Carries the outboard end of an elevator inside a drone's wing.

Datum: the hinge axis; x forward, square to the axis, z up; mm.
- Hinge pin: 3 in diameter, fixed in the elevator. It turns 20° each way and tilts slightly as the wing bends.
- Load on the pin: half of the elevator's 35 N.
- Wing skins, bonded above and below. The room between them runs from z = -7 to 5 at x = -20, from -9.5 to 9 at x = 0, and from -14.5 to 17 at x = 48.
- A 4 mm plywood web ends against this piece at x 12 to 16.
- Four 7 mm power cables and a 3 mm lead pass through in a rubber grommet made for a 26 x 17 slot, centred on (31, 0).
- The pin sticks out no more than 1 beyond this piece.
- 80 a year, as one shape for both wings.

The pin turns directly in this rib, so the rib is 3 mm aluminium, where a hole in plywood would soon wear oval. At 17.5 N the pressure in the hole is only 2 MPa, and no bush is needed. The hole is 3.1 mm, which lets the pin tilt as the wing bends.

The outline is cut by laser to the room between the skins, less a glue line, so the rib's edges bond to both. It starts 20 mm behind the hinge and ends 48 mm ahead of it. That is just far enough to close the cable slot, with 4 mm of metal in front of it and about 4 mm below.

Being flat, the same piece turned over serves the other wing. It is tumbled to take the burrs off the slot and then anodised.

The part in CadQuery (millimetres):

```python
"""Elevator hinge rib, drawn lying flat about the hinge axis: x runs forward, y is the brief's z, and z runs through the thickness from its middle."""

import math
import cadquery as cq

SKIN_WALL = 1.2
BOND = 0.18  # glue line between shells, and round what is bonded into them
EDGE = 0.7  # half the thickness of a trailing edge

BOOM_Y = 1040
SWEEP = math.radians(20.5)  # of spar, hinge line and trailing edge, forward
EDGE_X = 2580  # the trailing edge at the boom
FLAP_START, FLAP_LENGTH = 478, 522  # elevator: its start along the spar, its length
SLOT = (26, 17)  # for cables, in the ribs: length, height
# y, leading edge, trailing edge, height above and depth below the chord plane; the panel runs straight between the two
ROWS = ((480, 2660, 2371, 29, 19), (1660, 2992, 2812, 18, 12.5))
SPAR_AHEAD = 175  # from the trailing edge
PLATE = 3
FLAP_CHORD = 55
HINGE_Z = 2.2
END_GAP = 0.5
HINGE_BORE = 3.1  # lets the pins tilt as the wing bends
CABLE_SLOT = 31  # ahead of the hinge


def blend(at):
    """The row at `at`, on the straight panel."""
    a, b = ROWS
    t = (at - a[0]) / (b[0] - a[0])
    return [p + (q - p) * t for p, q in zip(a[1:], b[1:])]


def spaced(a, b, count):
    return [a + (b - a) * k / count for k in range(count + 1)]


def thickness(c):
    """Four-digit aerofoil: the share of the greatest height at the share c of the chord."""
    return 10 * (0.2969 * math.sqrt(c) - 0.126 * c - 0.3516 * c ** 2 + 0.2843 * c ** 3 - 0.1036 * c ** 4)


def surface(x, y, way):
    """Distance of the wing's outer surface from the chord plane, above (way = 1) or below (way = -1)."""
    lead, trail, *heights = blend(y)
    c = (lead - x) / (lead - trail)
    return heights[way < 0] * thickness(c) + EDGE * c


def sunk(x, y, way, wall):
    """The same distance for the surface moved in by the wall along its normal."""
    e = 1e-3
    dx = (surface(x + e, y, way) - surface(x - e, y, way)) / (2 * e)
    dy = (surface(x, y + e, way) - surface(x, y - e, way)) / (2 * e)
    return surface(x, y, way) - wall * math.sqrt(1 + dx * dx + dy * dy)


def rib_point(x, way):
    """A point of the rib's outline, taken on the plate's smaller face."""
    ahead = x + FLAP_CHORD - SPAR_AHEAD  # of the spar
    along = FLAP_START + FLAP_LENGTH + END_GAP + PLATE
    spar_x = EDGE_X + SPAR_AHEAD / math.cos(SWEEP) - BOOM_Y * math.tan(SWEEP)
    wing_x = spar_x + ahead * math.cos(SWEEP) + along * math.sin(SWEEP)
    wing_y = along * math.cos(SWEEP) - ahead * math.sin(SWEEP)
    return x, way * sunk(wing_x, wing_y, way, SKIN_WALL + BOND) - HINGE_Z


upper = [rib_point(x, 1) for x in spaced(-20, 48, 12)]
lower = [rib_point(x, -1) for x in spaced(48, -20, 12)]

rib = (
    cq.Workplane("XY")
    .spline(upper)
    .lineTo(*lower[0])
    .spline(lower[1:], includeCurrent=True)
    .close()
    .moveTo(0, 0)
    .circle(HINGE_BORE / 2)
    .moveTo(CABLE_SLOT, 0)
    .slot2D(*SLOT)
    .extrude(PLATE / 2, both=True)
)

result = rib
```
